An arm carries one motor of a racing quadcopter and is the part that crashes break. It must come out after a single screw is undone. 2,000 a year, plus spares; one shape should serve all four corners.

Take x outward from the craft's centre. The motor axis is at x = 95, with M3 holes on a 16 mm circle and a shaft clip that needs a 6 mm opening. The clamp screw is M3 at x = 26, between an upper plate that ends at x = 31.5 and a lower one.

Under the upper plate lies a 3 mm lock plate with an edge at x = 17.45. Its slot runs in to x = 10.95, where it lies between y = 3.05 and 6.55; its outer flank slopes out to y = 7.05 at x = 24.5. Screw heads 1.65 mm high hang under it and must not touch the lower plate. One, 5.7 mm across, is centred at x = 14.1, y = 0.

Thrust is 15 N. A knock of 100 N may come upward or sideways at the motor.

The lock plate and its screw heads need 3 + 1.65 = 4.65 mm between the plates, so the arm is routed from 5 mm sheet. It is carbon fibre and epoxy laminate, laid 0/90 and cut with one of its fibre directions along the arm.

A prong, from y = 3.1 to 6.5 at its end and widening with the slot, passes the screw head by 0.25 mm and fills the slot with 0.05 mm of play a side. A heel at x = 17.5 stops the arm with its hole in line. Lead-ins of 0.5 mm on both faces let the arm be used either way up, so one outline fits every corner.

The shank is 8.5 mm wide. Thrust gives 15 × 63 / 35.4 = 27 MPa. The upward knock gives 178 MPa. Phenolic sheet would miss that demand, as it breaks at about 55 to 80 N; carbon and epoxy sheet meets it, as it bears at least 550 MPa in bending along its fibres, 3.1 times the stress. Phenolic arms serve for fit samples only and must not fly.

The pad has three of the four motor holes, as its edge runs through the fourth's place. A crash tip reaches about 15.5 mm from the motor axis.

The part in CadQuery (millimetres):

```python
"""Arm."""

import cadquery as cq

ARM_T = 5  # carbon fibre and epoxy sheet, 0/90, one fibre direction along x
WHEELBASE = 190
ARM_SCREW_R = 26
MOTOR_CIRCLE = 16  # 16 mm M3 pattern of 22xx motors, three of its four holes
MOTOR_RELIEF_D = 6
M3_CLOSE = 3.1
M3_CLEAR = 3.2
SHANK_W = 8.5
SHANK_FROM = 31
ROOT_SHOULDER, ROOT_W, ROOT_BLEND = 24.5, 14, 6
HEEL_X, HEEL_Y, HEEL_R = 17.5, -4.2, 2  # butts on the lock plate, which lines up the screw's hole
PRONG_END, PRONG_INNER, PRONG_OUTER = 11, 3.1, 6.5  # passes the stack screw's head into a slot of the lock plate
PRONG_R, PRONG_LEAD = 1.5, 0.5
PAD = [(-13.5, -SHANK_W / 2, 12), (-7, -10.6, 3), (0, -8.7, 7), (10.3, -11.8, 4.3), (8.6, -0.8, 8), (12.9, 12.5, 2), (-10.5, SHANK_W / 2, 10)]  # from the rotor axis


def outline(corners):
    """A sketch with straight sides, each corner rounded to its own radius."""
    points = [c[:2] for c in corners]
    shape = cq.Sketch().polygon([*points, points[0]])
    for x, y, radius in corners:
        shape = shape.reset().vertices(cq.selectors.NearestToPointSelector((x, y, 0))).fillet(radius)
    return shape.reset()


def arm_plan():
    prong = [(ROOT_SHOULDER, ROOT_W / 2, ROOT_BLEND), (PRONG_END, PRONG_OUTER, PRONG_R), (PRONG_END, PRONG_INNER, PRONG_R)]
    heel = [(HEEL_X, PRONG_INNER, PRONG_R), (HEEL_X, HEEL_Y, HEEL_R), (ROOT_SHOULDER, -ROOT_W / 2, ROOT_BLEND)]
    pad = [(WHEELBASE / 2 + x, y, r) for x, y, r in PAD]
    return outline([(SHANK_FROM, SHANK_W / 2, ROOT_BLEND), *prong, *heel, (SHANK_FROM, -SHANK_W / 2, ROOT_BLEND), *pad])


arm = cq.Workplane("XY").placeSketch(arm_plan()).extrude(ARM_T)

# Lead-ins on the prong's end, which lift the plates apart as it goes in
lead_ins = (
    cq.Workplane("XZ")
    .pushPoints([(PRONG_END, 0), (PRONG_END, ARM_T)])
    .polygon(4, 2 * PRONG_LEAD)
    .extrude(ROOT_W, both=True)
)
arm = arm.cut(lead_ins)

arm = (
    arm.faces(">Z")
    .workplane(origin=(0, 0, 0))
    .pushPoints([(ARM_SCREW_R, 0)])
    .hole(M3_CLOSE)
    .center(WHEELBASE / 2, 0)
    .hole(MOTOR_RELIEF_D)
    .polarArray(MOTOR_CIRCLE / 2, -135, 90, 3, fill=False)
    .hole(M3_CLEAR)
)

result = arm
```
